Each gripper has two of these sliding jaws, so 800 a year. Datum: x 0 at the grip face, y 0 on the pinion's axis, z 0 at the finger's seat, mm. The jaw hangs from two carriages, 28.9×20, centred at x -37.75 and -4.75, y -20; their faces lie at z 12, each with four M3 threads, 3 deep, spaced 10×15. A fixed pinion, module 0.8, 20 teeth, z 6.5 to 13.5, drives it over 42.5 of travel, starting at x 0 and ending at x -42.5 on the jaw. Fixed buffers must meet it at x -47.25 and x 4.75, around y -10.5, z 5 to 10.7. It passes down through a 9 wide slot at y -20.5 in a guard floor at z 1.5 to 4. Fingers bolt on with two M4 screws at (±7, -20.5) and 6 mm sleeves. The grip, 79.5 below z 0, is 100 N, and 325 N in a crash. Greased, some dust.

A rack, a guide plate and a finger mount in one piece need no joint between the drive and the finger. In a crash one rack takes all 325 N, so the jaw is 42CrMo4, milled from quenched and tempered bar. The rack is then cut and its teeth are hardened.

A 5.5 mm plate ties the two carriages together. With M3 x 8 screws that leaves 2.5 mm of thread in the carriages, just short of their 3 mm. Beside the carriages a ledge adds 0.8 mm, so the rack's teeth are 6.3 mm wide. The rack runs past both ends of the travel by 4.75 mm.

The plate's tail and a notch near the finger form the two stop faces, both in solid steel. An 8 mm wide neck passes the guard's slot with 0.5 mm a side and ends in a 23 x 8 mm seat. The finger's threads run up through neck and plate. Two 10 mm holes lighten the plate.

The part in CadQuery (millimetres):

```python
"""Base jaw."""

import math
import cadquery as cq

STROKE = 85
LEAD = 0.3  # lead-in of the sleeves' bores
SLEEVE_D = 6
SLEEVE_H = 5
TRACK_Y = 20.5
JAW_L = 23
JAW_W = 8
JAW_R = 2
JAW_SCREW_X = 7
JAW_NECK_H, JAW_T, JAW_LEDGE = 6.5, 5.5, 0.8  # the screws take 2.5 of the carriages' 3 mm threads
RAIL_Y = 20
CARRIAGE_W = 20
CARRIAGE_HOLES = (10, 15)
CARRIAGE_X, CARRIAGE_PITCH = -STROKE / 4, 33  # two carriages a jaw take the finger's moment as a couple
JAW_STOP, JAW_NOTCH_R, JAW_CHAMFER, JAW_HOLE_D, JAW_HOLE_X = 26, 3.2, 5, 10, (-38, -25)  # the stop faces lie JAW_STOP to each side of CARRIAGE_X
RACK_PINION = (0.8, 20)
PRESSURE_ANGLE = 20
RACK_BACKLASH = 0.08
PITCH_R = RACK_PINION[0] * RACK_PINION[1] / 2
RACK_PITCH, RACK_GAPS = math.pi * RACK_PINION[0], range(-19, 3)
RACK_TIP_Y = RACK_PINION[0] - PITCH_R
FINE_M3 = 3.2  # the carriage screws' holes

CARRIAGES = [(CARRIAGE_X + side * CARRIAGE_PITCH / 2, -RAIL_Y) for side in (-1, 1)]
CARRIAGE_THREADS = [(i * CARRIAGE_HOLES[0] / 2, j * CARRIAGE_HOLES[1] / 2) for i in (-1, 1) for j in (-1, 1)]
CARRIAGE_SCREWS = [(a + x, b + y) for a, b in CARRIAGES for x, y in CARRIAGE_THREADS]
JAW_HOLES = [(x, -RAIL_Y) for x in JAW_HOLE_X]
JAW_SCREWS = [(-JAW_SCREW_X, -TRACK_Y), (JAW_SCREW_X, -TRACK_Y)]

JAW_TAIL, JAW_NOSE = CARRIAGE_X - JAW_STOP, CARRIAGE_X + JAW_STOP


def jaw_plate():
    """The plate that ties both carriages together; its tail and the notch beside the neck are the stop faces."""
    end, inner, outer = JAW_L / 2, JAW_W / 2 - TRACK_Y, -RAIL_Y - CARRIAGE_W / 2
    return (
        cq.Workplane("XY", origin=(0, 0, JAW_NECK_H))
        .polyline([(JAW_TAIL, RACK_TIP_Y), (JAW_TAIL, outer), (end - JAW_CHAMFER, outer), (end, outer + JAW_CHAMFER),
                   (end, inner), (JAW_NOSE, inner), (JAW_NOSE, RACK_TIP_Y)])
        .close()
        .extrude(JAW_T)
        .edges("|Z and (<Y or >X)")
        .fillet(JAW_R)
        .edges("|Z")
        .edges(cq.selectors.NearestToPointSelector((JAW_NOSE, inner, JAW_NECK_H + JAW_T / 2)))
        .fillet(JAW_NOTCH_R)
    )


def jaw_neck():
    return (
        cq.Workplane("XY")
        .center(0, -TRACK_Y)
        .rect(JAW_L, JAW_W)
        .extrude(JAW_NECK_H)
        .edges("|Z")
        .fillet(JAW_R)
    )


LEDGE_Y = CARRIAGE_W / 2 - RAIL_Y

module, slope, top = RACK_PINION[0], math.tan(math.radians(PRESSURE_ANGLE)), JAW_NECK_H + JAW_T
gap = (RACK_PITCH / 2 + RACK_BACKLASH) / 2
root, mouth = gap - 1.25 * module * slope, gap + 1.2 * module * slope

ledge = (
    cq.Workplane("XY", origin=(JAW_TAIL, LEDGE_Y, top))
    .box(JAW_NOSE - JAW_TAIL, RACK_TIP_Y - LEDGE_Y, JAW_LEDGE, centered=False)
)
gaps = (
    cq.Sketch()
    .push([(k * RACK_PITCH, -PITCH_R) for k in RACK_GAPS])
    .polygon([(-root, -1.25 * module), (root, -1.25 * module), (mouth, 1.2 * module), (-mouth, 1.2 * module),
              (-root, -1.25 * module)])
)
rack = cq.Workplane("XY", origin=(0, 0, JAW_NECK_H)).placeSketch(gaps).extrude(JAW_T + JAW_LEDGE)

jaw = jaw_neck().union(jaw_plate()).union(ledge).cut(rack)

# screw holes, with the sleeves' bores from below
jaw = (
    jaw.copyWorkplane(cq.Workplane("XY"))
    .pushPoints(JAW_SCREWS)
    .circle(SLEEVE_D / 2)
    .cutBlind(SLEEVE_H / 2)
    .faces("<Z")
    .edges("%CIRCLE")
    .edges(cq.selectors.RadiusNthSelector(-1))
    .chamfer(LEAD)
)
jaw = jaw.copyWorkplane(cq.Workplane("XY")).pushPoints(JAW_SCREWS).circle(4 / 2).cutBlind(top)

plate_bottom = cq.Workplane("XY", origin=(0, 0, JAW_NECK_H))
jaw = jaw.copyWorkplane(plate_bottom).pushPoints(CARRIAGE_SCREWS).circle(FINE_M3 / 2).cutBlind(JAW_T)
jaw = jaw.copyWorkplane(plate_bottom).pushPoints(JAW_HOLES).circle(JAW_HOLE_D / 2).cutBlind(JAW_T)  # lightening

result = jaw
```
